We need the outer case of a round padlock, 40 mm across and at most 18 mm thick. Datum: centre of its inside floor, z forward, y up.

The lock works are a block up to 37.8 mm across that stands on the floor and reaches z = 13.2. Its rear plate lies from z = 0.6 to 1.6 and has two 4.7 mm holes at (±10, −8); use them to stop the block turning. A face plate, 37.8 mm across with its front edge rounded to 1.6, lies on the block up to z = 14.8. The case must hold it for good, with nothing to undo.

Two 5.6 mm shackle legs slide in from the top at x = ±11, z = 7.7. In the pull test a shelf in the works presses upward with 1,470 N on the wall near (±7.9, 17); a saddle backs the case there.

It hangs in the rain, must stay bright and mustn't hold water. 300,000 a year.

A one-piece cup needs no joint at the back, so I draw it from 1.0 mm stainless 430. That leaves a 38 mm bore for the 37.8 mm works. The inner corner radius of 2 mm is two thicknesses, for the draw.

Two cones pressed into the floor key the works. They are 1.2 mm high with a 3.4 mm flat top, so at the plate's rear face they measure 4.6 mm in the 4.7 mm holes.

The leg holes are 5.9 mm, pierced after the draw and then sized in line. A 2 mm hole opposite them drains the case.

At assembly the rim is curled through 50° over the face plate. The mouth closes to 36.5 mm, which covers the plate's edge by 0.65 mm all round. The steel is polished, because plating would crack in the curl.

The wall depends on the saddle: without it I expect yielding from about 700 N, still to be tested.

CAD program (FreeCAD, mm):

```python
"""Body cup. Its origin is the centre of the back's outer face, 1 mm behind the inside floor; z forward, y up."""

from math import cos, radians, sin, tan

import FreeCAD as App
import Part
from FreeCAD import Vector

BODY_D, WALL = 40, 1
CORNER_R = 2  # inside, between back and wall
DIMPLES, DIMPLE_D, DIMPLE_H = ((-10, -8), (10, -8)), 3.4, 1.2  # cones in the back that key the base plate; D: their flat top
DRAIN_D = 2
FACE_D = 37.8
FACE_R = 1.6
RIM_CURL = 50  # degrees that the rim is curled over the face plate's edge
LEG_X = 11
LEG_HOLE_D, SHACKLE_Z = 5.9, 8.7
END_FLOAT = 0.4
RIVET_H, BASE_T, BOLT_T, SPACER_T, LEVER_T, COVER_T = 0.6, 1, 1.5, 0.4, 0.8, 1
CODE = (4.8, 6.8, 3.8, 2.8, 3.8, 5.8)  # the key's lever steps from its axis, tip first
LAYER_PLAY = END_FLOAT / (2 * len(CODE) + 3)
PITCH = SPACER_T + LEVER_T + 2 * LAYER_PLAY
BASE_Z = WALL + RIVET_H
DECK_Z = BASE_Z + BASE_T
SECOND_Z = DECK_Z + LAYER_PLAY
MAIN_Z = SECOND_Z + BOLT_T + LAYER_PLAY
SPACER_Z = MAIN_Z + BOLT_T + LAYER_PLAY
COVER_Z = SPACER_Z + len(CODE) * PITCH
SEAT_Z = COVER_Z + COVER_T


def dimples(z):
    """The cones under the back's outer (z = 0) or inner face (z = WALL)."""
    top = DIMPLE_D / 2 - (WALL - z) * tan(radians(45 / 2))
    return [Part.makeCone(top + DIMPLE_H, top, DIMPLE_H, Vector(x, y, z)) for x, y in DIMPLES]


r = BODY_D / 2
top = SEAT_Z - (r - WALL - FACE_D / 2) / tan(radians(RIM_CURL))


def rim_end(a):
    """The end of the rim's arc of radius a."""
    return Vector(r - WALL - FACE_R + a * cos(radians(RIM_CURL)), 0, top + a * sin(radians(RIM_CURL)))


def arc(centre, a, start, end):
    """An arc of radius a in the XZ plane, between two angles in degrees from x towards z."""
    points = [
        centre + Vector(a * cos(radians(t)), 0, a * sin(radians(t)))
        for t in (start, (start + end) / 2, end)
    ]
    return Part.Arc(*points).toShape()


corner = Vector(r - WALL - CORNER_R, 0, WALL + CORNER_R)
rim = Vector(r - WALL - FACE_R, 0, top)
profile = Part.Wire([
    Part.makeLine(Vector(0, 0, 0), Vector(corner.x, 0, 0)),
    arc(corner, CORNER_R + WALL, -90, 0),
    Part.makeLine(Vector(r, 0, corner.z), Vector(r, 0, top)),
    arc(rim, FACE_R + WALL, 0, RIM_CURL),
    arc(rim_end(FACE_R + WALL / 2), WALL / 2, RIM_CURL, RIM_CURL + 180),
    arc(rim, FACE_R, RIM_CURL, 0),
    Part.makeLine(Vector(r - WALL, 0, top), Vector(r - WALL, 0, corner.z)),
    arc(corner, CORNER_R, 0, -90),
    Part.makeLine(Vector(corner.x, 0, WALL), Vector(0, 0, WALL)),
    Part.makeLine(Vector(0, 0, WALL), Vector(0, 0, 0)),
])
cup = Part.Face(profile).revolve(Vector(0, 0, 0), Vector(0, 0, 1), 360)
cup = cup.fuse(dimples(WALL)).cut(dimples(0))

leg_holes = [
    Part.makeCylinder(LEG_HOLE_D / 2, BODY_D, Vector(x, 0, SHACKLE_Z), Vector(0, 1, 0))
    for x in (-LEG_X, LEG_X)
]
drain = Part.makeCylinder(DRAIN_D / 2, BODY_D, Vector(0, 0, SHACKLE_Z), Vector(0, -1, 0))

result = cup.cut(leg_holes).cut(drain)
Part.show(result)
```
